A control box with a touch screen clamps to a patient table's side rail. Design its back, which closes the box and holds it.

Datum: the rail's outer face and mid-height; y points to the operator. The rail is 25 high and 10 thick. Spacers 14 mm in diameter hold it 25 mm off the table's frame, so the box slides on from the rail's end. A hand knob with an M6 screw clamps from below, at y = -5.

The box is a plastic shell, 228 mm wide with 3 mm walls and rounded edges, open toward the rail at y = 4. Its floor lies inside at z = -52. Its roof is at z = 25 there and falls 17 degrees toward the operator. M4 screws come up through the floor at y = 19, 20 mm from each end. People lean on the front edge, 110 mm out, with 200 N.

We need 300 a year, and 1,200 more for narrower boxes.

Jaw, wall and foot all have one section along the box, and 1,500 lengths a year pay for a die. So it is an extrusion in 6063-T6, sawn to 213 mm to stay clear of the shell's rounded edges.

The jaw wraps the rail in a pocket 25.5 x 10.5 mm. Its mouth is 16 mm high, so it slides past the 14 mm spacers yet can't come off forward. Leaning gives 200 N x 0.11 m = 22 N m. The pocket's upper lip takes about 1 kN along 213 mm, which is nothing for a lip almost 8 mm thick.

Below the pocket the jaw leaves 16.5 mm of metal, a long thread for the knob's M6 screw, which is turned often.

In front, a wall shuts the shell from floor to roof; below the jaw it is 4 mm thick. Its top is cut to the roof's slope and props the roof's rear edge. At its foot a tongue 5 mm thick lies on the shell's floor, reaches out to y = 66 and takes the two M4 screws at y = 55.

The tongue is that long because people lean on the box. Their weight on the front edge lifts the roof off the wall, and the shell pries on its two screws. At y = 19 these would sit only 15 mm in from its rear edge: 200 N x 106 / 15 = 1.4 kN, or 0.7 kN each. The floor carries that across 12.7 mm, from the screw's head to the side wall. Held at both ends, and with 30 mm of its width at work, it would bend at 700 N x 12.7 mm / 2 / 45 mm³ = 100 MPa, and the shell's ABS yields at about 40. At y = 55 the two screws pull 200 N x 106 / 51 = 0.42 kN together, and the floor bends at 30 MPa.

A hand at one end of the edge puts nearly all of the 0.42 kN on one screw, though, and a 3 mm floor would then bend at 59 MPa. So I ask two things of the shell's designer, for this box and the narrower ones, which share the die: to move the holes from y = 19 to y = 55, and to make the floor 4 mm thick, with the extra millimetre on the outside. That gives 420 N x 12.7 mm / 2 / 80 mm³ = 33 MPa. The 8 mm screws still have 4 mm of thread in the tongue.

Sawn to 213 mm, the wall ends 4 mm short of the shell's side walls, and a slot at each end would let spilt fluid in. So a strip of closed-cell foam, 5 mm thick and as wide as the wall, is bonded to each end of it from floor to roof. The side walls squeeze the strips to 4 mm. The model below leaves them out.

The part in CadQuery (millimetres):

```python
"""Screen module back.

The origin is the table's, not the rail's: the rail's outer face is at y = -285 and its mid-height at z = 897.5, and the operator is toward -y. x = 0 is one end of the box.
"""

import math
import cadquery as cq

MOULD_WALL = 3
MOULD_DRAFT = 0.75
FRAME_HALF = 250
SIDE_RAIL = (25, 10)
SIDE_RAIL_Z = 897.5
STANDOFF = (14, 25)
MODULES = (("Stick module", -471, 88), ("Stick module", -382, 88), ("Collimator module", -293, 124), ("Screen module", -167, 228), ("Pan module", 63, 102))  # name, x, width
MODULE_Y = (-399, -289)
MODULE_Z = (842, 892, 926)
MODULE_EDGE = 7
MODULE_JAW = 868
BACK_Y = (-267, -288, -292, -351)  # jaw, both faces of the wall, and the tongue's tip, far out because people lean on the box
BACK_TONGUE = 5


def sin(a):
    return math.sin(math.radians(a))


def cos(a):
    return math.cos(math.radians(a))


def lean(height):
    """How far a moulded wall of that height leans in."""
    return height * math.tan(math.radians(MOULD_DRAFT))


MODULE_SLOPE = math.degrees(math.atan2(MODULE_Z[2] - MODULE_Z[1], MODULE_Y[1] - MODULE_Y[0]))
MODULE_FLOOR = lambda y: MODULE_Z[0] + lean(MODULE_Y[1] - y)


def module_back_section():
    """A jaw that slides onto the side rail, a web that shuts the shell and props its top, and a tongue on the shell's floor.

    The corners are (y, z); a third number rounds the corner.
    """
    (jaw, back, front, tip), rail, z = BACK_Y, -FRAME_HALF - STANDOFF[1] + 0.25, SIDE_RAIL_Z
    gap, low, high, deep = STANDOFF[0] / 2 + 1, z - SIDE_RAIL[0] / 2 - 0.5, z + SIDE_RAIL[0] / 2, rail - SIDE_RAIL[1] - 0.5
    floor = lambda y: MODULE_FLOOR(y) + MOULD_WALL / cos(MOULD_DRAFT)
    roof = lambda y: MODULE_Z[2] + ((y - MODULE_Y[1]) * sin(MODULE_SLOPE) - MOULD_WALL - 0.2) / cos(MODULE_SLOPE)
    slot = [(jaw, z - gap, 1), (rail, z - gap), (rail, low), (deep, low), (deep, high), (rail, high), (rail, z + gap), (jaw, z + gap, 1)]
    return [(tip, floor(tip)), (back, floor(back)), (back, MODULE_JAW, 1), (jaw, MODULE_JAW, 3), *slot, (jaw, roof(back), 5), (back, roof(back)), (front, roof(front)),
            (front, floor(tip) + BACK_TONGUE, 2), (tip, floor(tip) + BACK_TONGUE, 1)]


width = MODULES[3][2]
section = module_back_section()

# foam strips, not drawn, fill the 4 mm between the wall's ends and the shell
part = (
    cq.Workplane("YZ", origin=(MODULE_EDGE + 0.5, 0, 0))
    .polyline([p[:2] for p in section])
    .close()
    .extrude(width - 2 * MODULE_EDGE - 1)
)
for y, z, *radius in section:
    if radius:
        part = part.edges(cq.selectors.NearestToPointSelector((width / 2, y, z))).fillet(radius[0])

# clamp screw, up through the jaw into the rail's slot
clamp = (
    cq.Workplane("XY", origin=(width / 2, -FRAME_HALF - STANDOFF[1] - SIDE_RAIL[1] / 2, MODULE_JAW))
    .circle(6 / 2)
    .extrude(18)
)

# M4 threads through the tongue, square to the shell's floor
bolt_y = BACK_Y[3] + 11
bolts = (
    cq.Workplane(cq.Plane(origin=(0, bolt_y, MODULE_FLOOR(bolt_y)), xDir=(1, 0, 0), normal=(0, sin(MOULD_DRAFT), cos(MOULD_DRAFT))))
    .pushPoints([(20, 0), (width - 20, 0)])
    .circle(4 / 2)
    .extrude(10)
)

result = part.cut(clamp).cut(bolts)
```
